Under a patient chair, a foot pedal on either side must lift one sprung lock pin. Design the shaft that links them. It turns through 15 degrees in 16.5 mm holes in two 8 mm skirts, whose outer faces lie 192 mm to each side of the middle. The pedals sit on hubs 30 mm long, centred 207.5 mm to each side. A third hub of that length, centred at 162 mm on one side, carries a fork that lifts the pin 28 mm from the shaft's axis. The pin resists with 67 N at first and 143 N when fully drawn. The skirts are part of the chair's carriage, so the shaft goes in from one side, and the hubs must come off again for repair. It is cleaned with the floor. 300 a year.

Since it has to pass endwise through both skirts, the shaft can have no shoulder and no welded hub. It is plain 16 mm round bar of S355, sawn to 445 mm, so that its ends are flush with the outer hubs, and zinc plated against wet mops.

Three 5 mm cross holes, at 207.5 mm on both sides and at 162 mm, take spring pins that hold the hubs. A pin carries torque both ways and can be driven out again.

Drawing the pin takes little torque: 143 N x 28 mm = 4 N m, or about 7 MPa in shear at a cross hole. A foot that stamps on after the pin has met its stop gives far more: 1000 N on the middle of a tread, 39 mm from the shaft's axis, make 39 N m, or about 66 MPa. With the bending that comes on top, the bar is then at about half of its yield strength of 355 MPa, so it holds. Stiffness matters too, because the far pedal works the fork through 370 mm of shaft. At 16 mm diameter the 4 N m that draw the pin twist that length by less than 0.2 degrees, so both pedals feel alike. The bar has 0.5 mm of play in the skirts' holes, so it still turns when they are slightly out of line.

The part in CadQuery (millimetres):

```python
"""Chair pedal shaft."""

import cadquery as cq

REAR_HALF = 178
PIN_IN = 16
SKIRT_GAP = 6
SADDLE_T = 8
PEDAL_SHAFT = 16
PEDAL_HUB_L = 30
CROSS_PIN = 5
CHAIR_HUBS = (REAR_HALF - PIN_IN, REAR_HALF + SKIRT_GAP + SADDLE_T + 0.5 + PEDAL_HUB_L / 2)

fork, pedal = CHAIR_HUBS

shaft = cq.Workplane("XY").circle(PEDAL_SHAFT / 2).extrude(pedal + PEDAL_HUB_L / 2, both=True)
pins = (
    cq.Workplane("YZ")
    .pushPoints([(0, z) for z in (-pedal, fork, pedal)])
    .circle(CROSS_PIN / 2)
    .extrude(PEDAL_SHAFT, both=True)
)

result = shaft.cut(pins)
```
